- Couples a pipette's piston to its motor by a magnet, so that the lower half comes off without tools.
- From below: piston 4.00 across, ending in a spigot 3.03 across and 3.5 long. The two must never part; seal drag pulls with about 2 N.
- From above: pot magnet 6 across, 5 N on a flat steel face. It also pushes the piston down.
- Spring under the head: 7.9 outside, 6.8 inside, 3 to 6 N upwards. Its top lies 4.5 above the piston's shoulder.
- Bore round it: 8.7 at the narrowest place it reaches.
- With the magnet gone, the spring lifts it against a cap whose opening is 7.8 wide at the mouth. It must stop there.
- Autoclaved with the piston at 121 °C.
- 20,000 a year.

The magnet needs a ferromagnetic face and the autoclave needs stainless, which leads to a ferritic grade: 430. The part is small, round and needs an accurate bore, so it is turned from bar, with bore and outside cut in one chucking.

The bore is reamed to 3.00 mm, a press of 0.03 mm on the spigot. It is 4.5 mm deep, so the piston's shoulder seats before the spigot reaches the bottom. The downward push goes through that shoulder, and the press fit carries only the drag.

Two millimetres of solid steel above the bore give the magnet an unbroken face. The flange there is 8.4 mm across: it covers the spring, clears the 8.7 mm bore and cannot pass the cap's 7.8 mm mouth. Below it a 6.4 mm hub, 4.5 mm long, enters the spring and keeps it central. The top edge, the hub's lower edge and the bore's mouth are broken by 0.2 mm.

The part in build123d (millimetres):

```python
"""Piston head."""

from build123d import *

HEAD_D, HEAD_H, HUB_D, HUB_H, HEAD_BORE, HEAD_BORE_L, BREAK = 8.4, 6.5, 6.4, 4.5, 3, 4.5, 0.2


def turned(*outline):
    """A solid of revolution about z, from (radius, z) corners."""
    with BuildPart() as body:
        with BuildSketch(Plane.XZ):
            Polygon(*outline, align=None)
        revolve(axis=Axis.Z)
    return body.part


result = turned((HEAD_BORE / 2, BREAK), (HEAD_BORE / 2 + BREAK, 0), (HUB_D / 2 - BREAK, 0), (HUB_D / 2, BREAK), (HUB_D / 2, HUB_H), (HEAD_D / 2, HUB_H), (HEAD_D / 2, HEAD_H - BREAK), (HEAD_D / 2 - BREAK, HEAD_H), (0, HEAD_H), (0, HEAD_BORE_L), (HEAD_BORE / 2, HEAD_BORE_L))
```
